Magnetic switches outside a resin tube read the position of a shaft that swings up to 190°, at up to 45 rad/s, and this part carries the magnet, 4 mm across and 4 mm long. Measured rearward from the face of the rear bearing, whose inner ring is 7.6 mm outside, the 5 mm steel shaft ends at 8 mm and has a flat 1.8 mm off its axis over the last 4.5 mm. The magnet belongs at 10.5 to 14.5 mm, as near the tube as it will go, 108° anticlockwise from the flat seen from the front; the tube's inside is 15.5 mm at its narrowest and closed at 15 mm, and 3,000 units are built a year. The holder also backs up the bearing's inner ring, which air at up to 0.7 MPa pushes rearward through the shaft's seal with 11 N.

The holder must not disturb the field, so it is resin: black PBT-GF30, injection moulded. The nose slides on the shaft with an 8.5 mm deep bore, drilled after moulding because draft would let it wobble. Its end, 7.4 mm across, bears on the bearing's inner ring only.

Past the shaft's end a 1.5 mm web carries a cup for the glued magnet, 4.4 mm off the axis. The cup reaches 7.35 mm radius, which leaves at least 0.4 mm to the tube, and the part ends at 14.5 mm, 0.5 mm before the closed end.

An M2 set screw, 6 mm behind the bearing, bears on the flat and fixes the angle. Tightened to 0.08 N m it presses with about 200 N, and friction at its tip alone holds some 30 N against the inner ring's 11 N. A thread cut in resin would strip or creep, so a boss on that side has a 3 mm hole for a brass insert 4 mm long. The boss ends 6.8 mm from the axis, flush with insert and screw.

The part in OpenSCAD (millimetres):

```openscad
// Magnet lever.
//
// z = 0 is the rear bearing's face, and rearward is -z; the shaft's flat looks toward -x.

$fn = 96;
eps = 0.01;

TRAVEL = 180;
CLOCKWISE_END = 90;  // the shaft's angle at the first stop, on the scale of BLOCK_ANGLES
EDGE = 0.3;  // lead-ins and broken edges
PLAY = 0.1;  // a side round the magnet, but on the diameter in the drilled bore
DRAFT = 1;
SLOPE = tan(DRAFT);
SHAFT_D = 5;
FLAT_X = -1.8;
TUBE_D = 18.5;
WALL = 1.5;
ROOM_R = TUBE_D / 2 - WALL;
BLOCK_ANGLES = [24, 268];  // each switch closes about 25 degrees before its stop
SWITCH_ANGLE = -38;
// neodymium, magnetised along its axis
MAGNET_D = 4;
MAGNET_L = 4;
MAGNET_R = 4.4;
MAGNET_ANGLE = (BLOCK_ANGLES[0] + BLOCK_ANGLES[1]) / 2 + SWITCH_ANGLE - CLOCKWISE_END - TRAVEL / 2;
// magnet lever
NOSE_D = 7.4;
NOSE_L = 9;
NOSE_BORE_L = 8.5;
VENT_D = 2;
CUP_D = 5.9;
HEAD_D = 8.6;
HEAD_L = WALL + MAGNET_L;
SET_L = 5;
SET_Z = -6;
INSERT_D = 3;
// the insert's boss, flush with insert and screw
LOBE_W = 6.2;
LOBE_X = SET_L - FLAT_X;
LOBE_CORNER = 1;

function polar(radius, angle) = [radius * cos(angle), radius * sin(angle)];

function point_length(d) = d / 2 / tan(59);

// A hole to subtract: its mouth is at z = 0, and it runs toward -z.
module blind_hole(d, depth) {
    rotate_extrude()
        polygon([
            [0, eps],
            [d / 2, eps],
            [d / 2, -depth],
            [0, -depth - point_length(d)]
        ]);
}

module lobe() {
    height = 2 * (NOSE_L + SET_Z);
    hull()
        for (x = [-LOBE_X + LOBE_CORNER, -LOBE_CORNER], y = [-1, 1])
            translate([x, y * (LOBE_W / 2 - LOBE_CORNER), -NOSE_L])
                cylinder(h = height, r1 = LOBE_CORNER, r2 = LOBE_CORNER - height * SLOPE);
}

module at_magnet() {
    p = polar(MAGNET_R, MAGNET_ANGLE);
    translate([p[0], p[1], -NOSE_L - HEAD_L])
        children();
}

drilled = true;

core = SHAFT_D / 2 - PLAY;

module lever() {
    difference() {
        union() {
            translate([0, 0, -NOSE_L])
                cylinder(h = NOSE_L, r1 = NOSE_D / 2 + NOSE_L * SLOPE, r2 = NOSE_D / 2);
            lobe();
            // Beyond the shaft's end, a web carries the magnet's cup
            translate([0, 0, -NOSE_L - WALL])
                cylinder(h = WALL, d = HEAD_D);
            at_magnet()
                cylinder(h = HEAD_L, r1 = CUP_D / 2 - HEAD_L * SLOPE, r2 = CUP_D / 2);
        }
        at_magnet()
            translate([0, 0, -eps])
                cylinder(h = MAGNET_L + eps, r = MAGNET_D / 2 + PLAY);
        translate([0, 0, -NOSE_BORE_L])
            cylinder(h = NOSE_BORE_L + eps, r1 = core - NOSE_BORE_L * SLOPE, r2 = core + eps * SLOPE);
        translate([0, 0, -NOSE_L - WALL - eps])
            cylinder(h = NOSE_L + WALL + 2 * eps, d = VENT_D);
        if (drilled) {
            blind_hole(SHAFT_D + PLAY, NOSE_BORE_L);
            translate([0, 0, -EDGE])
                cylinder(h = EDGE + eps, r1 = SHAFT_D / 2, r2 = SHAFT_D / 2 + EDGE + eps);
            translate([0, 0, SET_Z])
                rotate([0, -90, 0])
                    cylinder(h = ROOM_R, d = INSERT_D);
        }
    }
}

lever();
```
